- Joins a 2060 mm front rail to a post in an oak sideboard, invisibly, as a separate piece.
- Datum: the plane where the rail's end meets the post, on the joint's centreline.
- Rail: 32 thick; the lower one is 52 high, centred on the joint.
- Post: 32 thick, 110 wide. Other mortises start 87 in; a rebate limits the joint to 24 above the centreline.
- Two 6 mm pegs cross the post from the front, 26.5 from the datum, 14.5 above and below the centreline. Their holes must line up when the joint closes.
- Loads: 320 N vertical; 170 N pulling the joint apart when the cabinet is dragged.
- Glued once, in a heated room.
- 800 a year.

The two sides of this joint offer different room. In the post I can use a width of 46 mm, enough to leave wood outside pegs 29 mm apart. The same width in a 52 mm rail would leave about 3 mm above and below, so there it steps down to 34. The step bears on the rail's end and fixes how far the tenon goes in, which brings the peg holes into line.

It is oak, 12 mm thick, 50 long in the post and 45 in the rail, routed from planed strip. Small round reliefs at the step clear the cutter's radius. An 8 mm dowel, 22 mm into the rail, locks that end.

Both tips taper by 1.5 mm for entry, and a 5 × 1 mm flute in each cheek lets trapped glue and air out. At the relieved neck 320 N gives less than 1 MPa of average shear.

The part in CadQuery (millimetres):

```python
"""Loose tenon."""

import cadquery as cq

BOTTOM = -1
TOP = 1
LEVELS = (TOP, BOTTOM)
PEG_PITCH = 29
PEG_INSET = 26.5
PEG_D = 6
IN_POST = (46, 50, 5)
IN_RAIL = (34, 45, 3)
TENON_LEAD, FLUTE_W, FLUTE_DEPTH = 1.5, 5, 1  # lead-in, and a flute in each cheek that lets glue and air out
TENON_DOWEL, TENON_DOWEL_X = (8, 25), 22  # locks the tenon in its rail, from behind
TENON_T = 12
RELIEF_D, RELIEF_INSET = 6, 2  # reliefs in routed corners

PEGS = [(PEG_INSET, row * PEG_PITCH / 2) for row in LEVELS]
STEP_RELIEFS = [(-RELIEF_INSET, row * (IN_RAIL[0] / 2 + RELIEF_INSET)) for row in LEVELS]

# Its step bears on the rail's end, and so sets the peg holes in line with the post's.
in_rail = cq.Workplane("XY", origin=(-IN_RAIL[1], 0, 0)).box(
    IN_RAIL[1], TENON_T, IN_RAIL[0], centered=(False, True, True)
)
tenon = (
    cq.Workplane("XY")
    .box(IN_POST[1], TENON_T, IN_POST[0], centered=(False, True, True))
    .union(in_rail)
    .edges("|Y and (<X or >X)")
    .chamfer(TENON_LEAD)
)

# both tips taper in thickness too
side = (
    cq.Workplane("XY", origin=((IN_POST[1] - IN_RAIL[1]) / 2, 0, 0))
    .rect(IN_POST[1] + IN_RAIL[1], TENON_T)
    .extrude(IN_POST[0], both=True)
    .edges("|Z")
    .chamfer(TENON_LEAD)
)
tenon = tenon.intersect(side)

flutes = (
    cq.Workplane("XY")
    .rarray(1, TENON_T, 1, 2)
    .box(2 * IN_POST[1], 2 * FLUTE_DEPTH, FLUTE_W)
)
reliefs = cq.Workplane("XZ").pushPoints(STEP_RELIEFS).circle(RELIEF_D / 2).extrude(TENON_T, both=True)
pegs = cq.Workplane("XZ").pushPoints(PEGS).circle(PEG_D / 2).extrude(TENON_T, both=True)
socket = (
    cq.Workplane("XZ")
    .center(-TENON_DOWEL_X, 0)
    .circle(TENON_DOWEL[0] / 2)
    .extrude(TENON_T, both=True)
)

result = tenon.cut(flutes).cut(reliefs).cut(pegs).cut(socket)
```
